A pressure roller in a small hand press turns on this part, which itself stands still between two sliding blocks. Measured each way from its middle, two 6004 bearings (20 mm bore, 12 mm wide, inner ring 27 mm outside) start at 61.5 mm, and the blocks have 20 mm sockets from 78.5 mm to a floor at 82.5 mm, against which the part is pulled by M6 screws that reach 11.3 mm past the floor. The bearings are pressed into the roller, whose bore is 38 mm, so they must be free to slide a little here; each pushes up with as much as 2.5 kN, against an equal push down on each block 84.85 mm from the middle, and 500 parts are needed a year for indoor use.

Since the roller already grips the bearings' outer rings, the inner rings get a slip fit: the ends are 19.98 mm across. The thicker middle is 24 mm, so its shoulders touch only the inner rings. They stand 122.6 mm apart, which leaves 0.2 mm at each bearing and stops the pair from being pinched.

The overall length of 165 mm reaches both socket floors, so the screws clamp the blocks square to the axle. Each end is drilled 18 mm deep and tapped M6 for 14 mm, deeper than the screw goes.

Bending is mild. From the push on the block to the middle of the bearing is 17.35 mm, and 2.5 kN x 17.35 mm on a 20 mm section gives 55 MPa. Free-cutting steel is enough, turned from bar and blackened.

The model, in CadQuery:

```python
"""Axle."""

import cadquery as cq

GAP = 157  # between the side plates
M4, M5, M6, M8 = 4, 5, 6, 8
PITCH = {M4: 0.7, M5: 0.8, M6: 1, M8: 1.25}
SLIP = 0.02  # play of a slip fit
LEAD_IN = 0.7
TOP_BEARING = (20, 42, 12, 27)  # 6004, static rating 5 kN
END_PLAY = 0.2  # between each sliding ring and its shoulder, so that no bearing is pinched
BARREL_L = GAP - 2
TOP_L = BARREL_L
RECESS_L = 4
TOP_SEAT_Y = TOP_L / 2 - RECESS_L - TOP_BEARING[2]
AXLE_D, AXLE_SOCKET, AXLE_TAP, AXLE_DRILL = 24, 4, 14, 18
AXLE_L, AXLE_SPAN = GAP + 2 * AXLE_SOCKET, 2 * (TOP_SEAT_Y - END_PLAY)  # its ends bear on the blocks, its shoulders leave the inner rings free

axle = (
    cq.Workplane("XY")
    .circle(AXLE_D / 2)
    .extrude(AXLE_SPAN / 2, both=True)
    .circle((TOP_BEARING[0] - SLIP) / 2)
    .extrude(AXLE_L / 2, both=True)
    .faces("<Z or >Z")
    .edges()
    .chamfer(LEAD_IN)
)
for end in (">Z", "<Z"):
    axle = (
        axle.faces(end)
        .workplane(origin=(0, 0, 0))
        .cboreHole(M6 - PITCH[M6], M6, AXLE_TAP, AXLE_DRILL)
    )

result = axle
```
